The speed controller in each motor mount has capacitors that are too tall for its flat lid. They come up through an opening and need a weatherproof cover with 9 mm of free height above the lid.

With x along the arm from the motor's axis, the opening runs from x = -80.5 to -58.5 and y = ±17 mm. The lid ends at x = -84 and y = ±28. Two M3 screws come down at x = -69, y = ±23.5. A rubber sheet, 0.4 mm thick when squeezed, lies under the cover.

Keep clear of the motor: its 100 mm bell spins from 7 mm above the lid upward. Sun, spray and rinse water all reach this spot. Four per craft, 2,000 a year.

It carries no load, stands in full sun and is needed 2,000 times a year, so I mould it in ASA. The gate is on the rim.

The hood is a box 29 mm long and 56 mm wide, flush with the lid's edges. It stops at x = -55, 5 mm short of the spinning bell. Its top stands 12 mm above the lid; a 2 mm roof leaves 10 mm for the capacitors.

The screws must not pierce the dry space. Each stands in a pocket that is open to the side, on a 3 mm flange, and the wall runs round behind it. The seal therefore passes inside both screws, and still clears the opening.

Walls are about 2 mm with 2° of draft, 1° round the screws' pockets, and 1.2 mm radii inside. The top edge is chamfered by 1 mm.

The model, in FreeCAD:

```python
"""Capacitor hood. z = 0 is the arm tube's axis; the lid's top lies at z = 46."""

import math
import FreeCAD as App
import Part
from FreeCAD import Vector

INSIDE_R = 1.2  # where the walls of a moulding meet
MOUNT_START = -84
MOUNT_HALF = 28
LID_Z = 43
GASKET_SQUEEZED = 0.4
LID = 3
LID_SCREW_Y = 23.5
HOOD_END, HOOD_SCREW_X, HOOD_FLANGE, HOOD_TOP = -55, -69, 3, 58
BASE_Z = LID_Z + LID
HOOD_Z = BASE_Z + GASKET_SQUEEZED
CLEAR = {2.5: 2.9, 3: 3.4, 4: 4.5, 5: 5.5, 6: 6.6}


def tan(degrees):
    return math.tan(math.radians(degrees))


def outline(x0, x1, y0, y1, radius, z):
    """A rectangular wire at height z, with rounded corners if radius is not 0."""
    if not radius:
        return Part.makePolygon([Vector(x, y, z) for x, y in ((x0, y0), (x1, y0), (x1, y1), (x0, y1), (x0, y0))])
    centres = [
        (x0 + radius, y0 + radius, 180),
        (x1 - radius, y0 + radius, 270),
        (x1 - radius, y1 - radius, 0),
        (x0 + radius, y1 - radius, 90),
    ]
    arcs = [Part.makeCircle(radius, Vector(x, y, z), Vector(0, 0, 1), a, a + 90) for x, y, a in centres]
    edges = []
    for arc, following in zip(arcs, arcs[1:] + arcs[:1]):
        start = arc.valueAt(arc.LastParameter)
        end = following.valueAt(following.FirstParameter)
        edges += [arc, Part.makeLine(start, end)]
    return Part.Wire(edges)


def rectangle(x0, x1, y0, y1, radius=0):
    return x0, x1, y0, y1, radius


def centred(width, depth, radius=0, at=(0, 0)):
    return rectangle(at[0] - width / 2, at[0] + width / 2, at[1] - depth / 2, at[1] + depth / 2, radius)


def pad(shape, start, end, taper):
    """A solid on a rectangle between two heights; it narrows upwards by the draft taper."""
    x0, x1, y0, y1, radius = shape
    step = (end - start) * tan(taper)
    near = outline(x0, x1, y0, y1, radius, start)
    far = outline(x0 + step, x1 - step, y0 + step, y1 - step, radius - step if radius else 0, end)
    return Part.makeLoft([near, far], True, True)


def creases(room):
    """The edges at which the room's faces meet at an angle, but for those of its mouth."""
    edges = []
    for edge in room.Edges:
        centre = edge.CenterOfMass
        ceiling = centre.z > HOOD_TOP - 2 - 0.01
        upright = centre.z > HOOD_Z + 0.01 and abs(centre.y) > MOUNT_HALF - 3
        if ceiling or upright:
            edges.append(edge)
    return edges


def hood_screws():
    return [(HOOD_SCREW_X, s * LID_SCREW_Y) for s in (1, -1)]


def hood_skin():
    hood = pad(rectangle(MOUNT_START, HOOD_END, -MOUNT_HALF, MOUNT_HALF, 2.5), HOOD_Z, HOOD_TOP, taper=2)
    hood = hood.makeChamfer(1, [e for e in hood.Edges if e.CenterOfMass.z > HOOD_TOP - 0.01])
    for x, y in hood_screws():
        hood = hood.cut(pad(centred(7.5, 14, 3.5, (x, y + math.copysign(3.25, y))), HOOD_Z + HOOD_FLANGE, HOOD_TOP, taper=-1))
    return hood


room = pad(rectangle(MOUNT_START + 2, HOOD_END - 2, -MOUNT_HALF + 2, MOUNT_HALF - 2), HOOD_Z, HOOD_TOP - 2, taper=2)
for x, y in hood_screws():
    room = room.cut(pad(centred(11.5, 18, 5, (x, y + math.copysign(3.25, y))), HOOD_Z, HOOD_TOP, taper=-1))
room = room.makeFillet(INSIDE_R, creases(room))

hood = hood_skin().cut(room)
for x, y in hood_screws():
    hood = hood.cut(Part.makeCylinder(CLEAR[3] / 2, HOOD_FLANGE, Vector(x, y, HOOD_Z)))

result = hood
Part.show(result)
```
